Main body of a pool cleaner's head: a tube leaning at 45° on an upright foot, the two axes crossing 6.5 mm above the floor. Measured up the tube from there, a 53 mm valve cassette slides in from below to 170 mm. Its O-ring, 57.7 mm across, sits at 61 mm; 3 mm side slots can turn it. A tube's 45° coned foot, 44 mm across, stands at 172.5 mm; the housing's spigot, 55 mm across and 57.4 from 185 mm up, ends at 195 mm; a 5.4 mm notch in its back, up to 180.5 mm, takes a key. A plate, 104.6 mm across, closes the foot and snaps in by two tabs at 31 mm. Round the foot turns a disc of 114.5 mm bore, 15 to 17.5 mm above the floor, above a clip-on pad. Two steel slugs, 26 x 9.4 mm, ride dry 51 mm under the tube's axis at 172 mm, each behind a cemented cap with a spigot 27.2 mm across and 4 mm long. Expect chlorine, sun and 100 N thumb pushes. Should look like a swimming animal; 40,000 a year.

Sun and chlorine point to ASA, 40,000 a year to injection moulding: two halves parted in the fins' plane, a long core for the bore and short ones for foot and socket. The bore is 53.8 mm at the shoulder and widens by 0.85° a side, which draws the core and leaves 57.0 mm at the O-ring for a 14% squeeze. Below the seal it is 0.7 mm wider a side, so the ring goes in untouched. Two pointed ribs, 2.4 mm wide, find the cassette's slots and turn it.

The disc runs on a 113 mm neck. A 116 mm bead under it holds the pad, and a ramp leads both parts over. The slugs sit in two pockets of a pod, either side of a 2.5 mm web, since a solid pod would be too thick to mould.

Wings 168 mm across, a back fin and a keel give the animal look. A 2.6 mm web ties the keel to pod and rim against the thumb.

The model, in CadQuery:

```python
"""Lower body. Drawn with the tube upright and the foot leaning: Z runs up the tube from where the two axes cross, X to its back, Y across."""

import math
import cadquery as cq

LEAN = 45
AXIS_HEIGHT = 6.5  # where the tube's axis crosses the disc's
UP = cq.Vector(math.cos(math.radians(LEAN)), 0, math.sin(math.radians(LEAN)))
FLOOR = cq.Plane(origin=UP * -AXIS_HEIGHT, xDir=(UP.z, 0, -UP.x), normal=UP)
FOOT_SECTION = cq.Plane(origin=FLOOR.origin, xDir=FLOOR.xDir, normal=(0, -1, 0))
FOOT_ACROSS = cq.Plane(origin=FLOOR.origin, xDir=FLOOR.yDir, normal=FLOOR.xDir)
DRAFT = math.tan(math.radians(0.6))
FIN, KEEL_THICK = 3.5, 4.3
FLANGE_R, FLANGE_LOW, FLANGE_TOP = 64, 19, 22
NECK_R, NECK_BORE_R, NECK_FLAT, NECK_LOW = 56.5, 54, 52.6, 10
FOOT_BEAD_R, FOOT_BEAD_TOP, FOOT_RAMP = 58, 12.6, 2.1  # disc and foot pad ride up the ramp and over the bead
BODY_TOP, BODY_TOP_R = 195, 32.5
WAIST, WAIST_R, BODY_TAPER = 172, 29.6, math.tan(math.radians(1))
BODY_START = -45  # below the foot, which cuts the tube off
HOOD_END, HOOD_R, HOOD_SHIFT, HOOD_TAPER = 53, 32, 4, math.tan(math.radians(2.4))
HOOD_WALL = 2.7
SHOULDER, SHOULDER_TOP, SHOULDER_R, SHOULDER_CONE = 170, 172.5, 20.5, 1.5  # stops the cassette from below; the inner tube stands in its cone
GUIDE_W, GUIDE_LENGTH, GUIDE_NOSE = 2.4, 20, 4  # two pointed ribs turn the cassette before its O-ring grips
BORE_R, BORE_TAPER = 26.9, math.tan(math.radians(0.85))  # at the shoulder
LEAD_IN, LEAD_IN_LENGTH, RELIEF = 54, 3, 0.7  # the bore is wider below the seal, so that the O-ring passes hood and windows untouched
SOCKET_R, SOCKET_STEP, SOCKET_MOUTH_R = 27.5, 185, 28.7
KEY_W, KEY_R, KEY_TOP = 5, 24.6, 180  # clocks the upper housing
WINDOW_X, WINDOW_LOW, WINDOW_TOP = (27, 33), 31, 34
BACK_FIN = [(30, 121), (36.5, 114), (43, 103), (48, 88), (51.5, 71), (52, 53), (50, 34), (46.5, 13), (43, -5), (40, -19)]
BACK_FIN_HOLES = [(42, 65, 10), (43.5, 47, 6.5), (43.5, 35, 4.5)]
KEEL = [(-34, 221), (-40, 224), (-46, 225), (-52, 222), (-59, 216), (-65, 208), (-68, 198), (-68, 186), (-66, 175)]
KEEL_HOLE = (-52, 209, 7)
KEEL_WEB, KEEL_WEB_X, KEEL_WEB_HALF = 2.6, -35, 11  # a web across the keel's inner edge carries its free top
KEEL_LEG, KEEL_TIE_HALF = 11, 20
WING = dict(apex=(29.5, -15), radius=200, sweep=29, run=100, thick=2.3)
WING_EDGE = [(-1, 156), (18, 155.5), (32, 153.5), (45, 147), (54, 137), (59, 124), (64, 104), (72, 86), (80, 66), (84, 48), (83, 32), (79, 17), (73, 6), (64, 1), (52, 0),
             (42, -1), (35, -5), (32, -13)]
POD_AT, POD_R, POD_ROOT_R, POD_HALF = (-51, 172), 15.5, 17, 15
POD_BORE_R, POD_WEB = 13.6, 2.5  # a pocket on each side holds a weight
CASSETTE_R = 26.5
CASSETTE_WALL = 2


def outline(corners, plane="XZ", offset=0):
    """A polygon on a workplane; a corner's third number is its fillet radius."""
    sketch = cq.Sketch().polygon([corner[:2] for corner in (*corners, corners[0])])
    for u, v, radius in (corner for corner in corners if len(corner) > 2):
        sketch.reset().vertices(cq.NearestToPointSelector((u, v, 0))).fillet(radius)
    return cq.Workplane(plane).workplane(offset=offset).placeSketch(sketch.reset())


def fin(edge, root, holes, thick=FIN):
    """A fin in the middle plane, with a rounded edge and chamfered holes; root closes its outline inside the tube."""
    part = (
        cq.Workplane("XZ", origin=(0, thick / 2, 0))
        .spline(edge)
        .polyline(root, includeCurrent=True)
        .close()
        .extrude(thick)
        .edges("%BSPLINE")
        .fillet(1.2)
    )
    for x, z, d in holes:
        section = [(0, -thick), (d / 2 + thick / 4, -thick), (d / 2, 0), (d / 2 + thick / 4, thick), (0, thick)]
        part = part.cut(outline(section, cq.Plane.named("XY", (x, 0, z))).revolve())
    return part


def root_blend(back, low, top):
    """The cove on both sides of a fin's root; back gives the X of the tube's back at a height."""
    cove = (
        cq.Workplane("XY", origin=(back(low), 0, low))
        .moveTo(-0.8, FIN + 1)
        .threePointArc((0.3, FIN / 2 + 0.6), (2.2, FIN / 2 - 0.5))
        .lineTo(2.2, -(FIN / 2 - 0.5))
        .threePointArc((0.3, -(FIN / 2 + 0.6)), (-0.8, -(FIN + 1)))
        .close()
    )
    run = cq.Vector(back(top) - back(low), 0, top - low)
    return cq.Workplane(obj=cq.Solid.extrudeLinear(cq.Face.makeFromWires(cove.val()), run))


def blades(edge, apex, radius, sweep, run, thick):
    """A left and a right blade: an arc from the apex and a straight run in side view, thinning toward the tips for draft."""
    span = max(y for y, _ in edge) + 2
    x, z = apex
    rise = span * DRAFT / 2
    section = [(x + rise, 0), (x - rise, span), (x - rise - thick, span), (x - 3 * rise - thick, 0)]
    arc = outline(section, "XY", z).revolve(sweep, (x - radius, 0), (x - radius, -1))
    straight = outline(section, "XY", z).extrude(run).rotate((x - radius, 0, z), (x - radius, -1, z), sweep)
    side = (
        cq.Workplane("YZ", origin=(-radius, 0, 0))
        .spline(edge)
        .polyline([(-FIN, edge[-1][1]), (-FIN, edge[0][1])], includeCurrent=True)
        .close()
        .extrude(2 * radius)
    )
    blade = arc.union(straight).intersect(side)
    return blade.faces("%EXTRUSION").edges("not %LINE").fillet(0.8).mirror("XZ", union=True)


def body_r(height):
    return WAIST_R + (WAIST - height) * BODY_TAPER


def bore_r(height):
    return BORE_R + (SHOULDER - height) * BORE_TAPER


def hood_r(height):
    return HOOD_R + (HOOD_END - height) * HOOD_TAPER


HOOD_SECTION = cq.Plane.named("XZ", (HOOD_SHIFT, 0, 0))
CONE_LOW = SHOULDER_TOP - SHOULDER_CONE
GUIDE_LOW = SHOULDER - GUIDE_LENGTH


def guide_ribs():
    """A pointed rib on each side of the bore, under the shoulder."""
    crest, half, lean = CASSETTE_R - CASSETTE_WALL, GUIDE_W / 2, GUIDE_LENGTH * DRAFT
    side = [(half, SHOULDER), (half - lean, GUIDE_LOW + GUIDE_NOSE), (0.3, GUIDE_LOW)]
    profile = [(crest, SHOULDER), (crest + lean, GUIDE_LOW), (WAIST_R, GUIDE_LOW), (WAIST_R, SHOULDER)]
    return (
        outline([*side, *((-x, z) for x, z in reversed(side))])
        .extrude(-WAIST_R)
        .intersect(outline(profile, "YZ", -GUIDE_W).extrude(2 * GUIDE_W))
        .mirror("XZ", union=True)
    )


def cassette_room(start=BODY_START):
    """The lower body's bore, from below the foot into the shoulder."""
    ramp = HOOD_END - 5
    bore = [(bore_r(start) + RELIEF, start), (bore_r(LEAD_IN) + RELIEF, LEAD_IN), (bore_r(LEAD_IN + LEAD_IN_LENGTH), LEAD_IN + LEAD_IN_LENGTH), (BORE_R, SHOULDER)]
    hood = [(0, start), (hood_r(start) - HOOD_WALL, start), (hood_r(ramp) - HOOD_WALL, ramp), (hood_r(ramp) - HOOD_WALL - 6, ramp + 6), (0, ramp + 6)]
    return (
        outline([(0, start), *bore, (SHOULDER_R + 0.1, SHOULDER), (SHOULDER_R, CONE_LOW), (0, CONE_LOW)])
        .revolve()
        .union(outline(hood, HOOD_SECTION).revolve())
        .cut(guide_ribs())
    )


def socket_room():
    """The stepped socket for the upper housing, with its key."""
    low, mouth = SOCKET_R - (SOCKET_STEP - SHOULDER_TOP) * DRAFT, SOCKET_MOUTH_R - (BODY_TOP - SOCKET_STEP) * DRAFT
    cone = [(0, CONE_LOW), (SHOULDER_R, CONE_LOW), (SHOULDER_R + SHOULDER_CONE, SHOULDER_TOP)]
    socket = outline([*cone, (low, SHOULDER_TOP), (SOCKET_R, SOCKET_STEP), (mouth, SOCKET_STEP + 1), (SOCKET_MOUTH_R, BODY_TOP - 0.6),
                      (SOCKET_MOUTH_R + 0.6, BODY_TOP), (0, BODY_TOP)]).revolve()
    key = (
        cq.Workplane("XY", origin=(KEY_R + KEY_W / 2, 0, SHOULDER_TOP))
        .rect(KEY_W, KEY_W)
        .extrude(KEY_TOP - SHOULDER_TOP, taper=1)
    )
    return socket.cut(key)


def neck_room():
    """The hollow of the foot; its two flats centre the base plate."""
    hollow = [(0, NECK_LOW), (NECK_BORE_R + 0.2, NECK_LOW), (NECK_BORE_R, FLANGE_LOW), (0, FLANGE_LOW)]
    flats = [(-NECK_FLAT - 0.3, NECK_LOW - 1), (NECK_FLAT + 0.3, NECK_LOW - 1), (NECK_FLAT, FLANGE_LOW + 1), (-NECK_FLAT, FLANGE_LOW + 1)]
    return outline(hollow, FOOT_SECTION).revolve().intersect(outline(flats, FOOT_ACROSS, -FLANGE_R).extrude(2 * FLANGE_R))


def foot():
    """Flange, neck and bead: the disc turns in the groove between them."""
    ridge, eaves = FLANGE_TOP + 0.4, FLANGE_R + 1
    groove = [(NECK_R, FLANGE_LOW - 0.8), (NECK_R, FOOT_BEAD_TOP), (FOOT_BEAD_R, FOOT_BEAD_TOP - 0.1), (FOOT_BEAD_R, NECK_LOW + FOOT_RAMP), (NECK_R, NECK_LOW)]
    rim = [(FLANGE_R - 2.5, FLANGE_TOP + 1), (FLANGE_R, FLANGE_TOP - 1, 2), (FLANGE_R, FLANGE_LOW, 1)]
    roof = [(-eaves, 0), (eaves, 0), (eaves, ridge - eaves * DRAFT), (0, ridge), (-eaves, ridge - eaves * DRAFT)]  # draft from the parting line
    return (
        outline([(0, FLANGE_TOP + 1), *rim, *groove, (0, NECK_LOW)], FOOT_SECTION)
        .revolve()
        .intersect(outline(roof, FOOT_ACROSS, -eaves).extrude(2 * eaves))
    )


def keel_web():
    """A leg stands square on the pod, a flared tie holds it to the body's rim, and from there it tapers up the keel's edge."""
    tie, top, back, root = BODY_TOP - 0.6, KEEL[0][1], KEEL_WEB_X - KEEL_WEB, 5 - WAIST_R
    knee = cq.Vector(KEEL_WEB_X, tie - KEEL_WEB)
    down = (cq.Vector(*POD_AT) - knee + cq.Vector(KEEL_WEB / 2, -KEEL_WEB / 2)).normalized()
    heel = knee + down * KEEL_LEG
    toe = heel + cq.Vector(down.y, -down.x) * KEEL_WEB
    section = [(KEEL_WEB_X, top), (KEEL_WEB_X, tie, 2), (root, tie), (root, knee.y), (knee.x, knee.y, 0.6), (heel.x, heel.y), (toe.x, toe.y),
               (back, toe.y + (back - toe.x) * down.y / down.x, 2), (back, top)]
    side = [(KEEL_TIE_HALF + 1, POD_AT[1]), (KEEL_TIE_HALF + 1, tie + 1.5), (KEEL_WEB_HALF + 0.5, tie + 1.5), (KEEL_THICK / 2 - 0.5, top - 1)]
    plan = [(POD_AT[0], KEEL_WEB_HALF), (KEEL_WEB_X + 1.5, KEEL_WEB_HALF, 3), (root, KEEL_TIE_HALF)]
    return (
        outline(section)
        .extrude(KEEL_TIE_HALF + 0.5, taper=0.6)
        .mirror("XZ", union=True)
        .intersect(outline([*side, *((-y, z) for y, z in reversed(side))], "YZ").extrude(-2 * BODY_TOP_R))
        .intersect(outline([*plan, *((x, -y, *rest) for x, y, *rest in reversed(plan))], "XY").extrude(top))
    )


def make_lower_body():
    tube = (  # flared at the top
        cq.Workplane("XZ")
        .moveTo(body_r(BODY_START), BODY_START)
        .lineTo(WAIST_R, WAIST)
        .tangentArcPoint((BODY_TOP_R, BODY_TOP - 2), relative=False)
        .lineTo(BODY_TOP_R, BODY_TOP - 0.4)
        .lineTo(BODY_TOP_R - 0.4, BODY_TOP)
        .lineTo(0, BODY_TOP)
        .lineTo(0, BODY_START)
        .close()
        .revolve()
    )
    hood = [(0, BODY_START), (hood_r(BODY_START), BODY_START), (HOOD_R, HOOD_END, 1), (HOOD_R - 6, HOOD_END + 1.5), (0, HOOD_END + 1.5)]
    keel_root = [(-45, 175), (-42, 161), (-38, 154.5), (-28, 152), (-28, BODY_TOP - 8), (-31, BODY_TOP - 1), (-34, BODY_TOP - 0.5)]
    below_foot = cq.Workplane(FLOOR).workplane(offset=FLANGE_TOP - 1.5).rect(400, 400).extrude(-200)
    part = (
        tube.union(outline(hood, HOOD_SECTION).revolve())
        .union(blades(WING_EDGE, **WING))
        .union(fin(BACK_FIN, [(25, -19), (25, 121)], BACK_FIN_HOLES))
        .union(root_blend(body_r, HOOD_END - 2, BACK_FIN[1][1] + 1))
        .union(root_blend(lambda z: HOOD_SHIFT + hood_r(z), BACK_FIN[-2][1], HOOD_END - 1.5))
        .union(fin(KEEL, keel_root, [KEEL_HOLE], KEEL_THICK))
        .union(keel_web())
        .cut(below_foot)
        .union(foot())
    )

    pod_section = cq.Plane.named("XY", (POD_AT[0], 0, POD_AT[1]))
    pod = [(0, -POD_HALF), (POD_R, -POD_HALF, 0.6), (POD_ROOT_R, 0), (POD_R, POD_HALF, 0.6), (0, POD_HALF)]
    part = part.union(outline(pod, pod_section).revolve())
    seat = [(0, POD_WEB / 2), (POD_BORE_R - POD_HALF * DRAFT, POD_WEB / 2, 0.4), (POD_BORE_R, POD_HALF - 0.4), (POD_BORE_R + 0.4, POD_HALF), (0, POD_HALF)]
    for side in (1, -1):  # pockets for the weights and seats for the caps
        part = part.cut(outline([(r, side * y, *radius) for r, y, *radius in seat], pod_section).revolve())

    part = part.cut(cassette_room()).cut(socket_room()).cut(neck_room())

    # windows for the base plate's tabs
    width, height = WINDOW_X[1] - WINDOW_X[0] - 0.4, WINDOW_TOP - WINDOW_LOW - 0.4
    spread = 2 * HOOD_R * DRAFT
    window = (
        cq.Workplane("XZ", origin=(WINDOW_X[0] + width / 2, -(FIN + 2), WINDOW_LOW + height / 2))
        .rect(width, height)
        .workplane(offset=HOOD_R)
        .rect(width + spread, height + spread)
        .loft(ruled=True)
    )
    return part.cut(window).cut(window.mirror("XZ"))


result = make_lower_body()
```
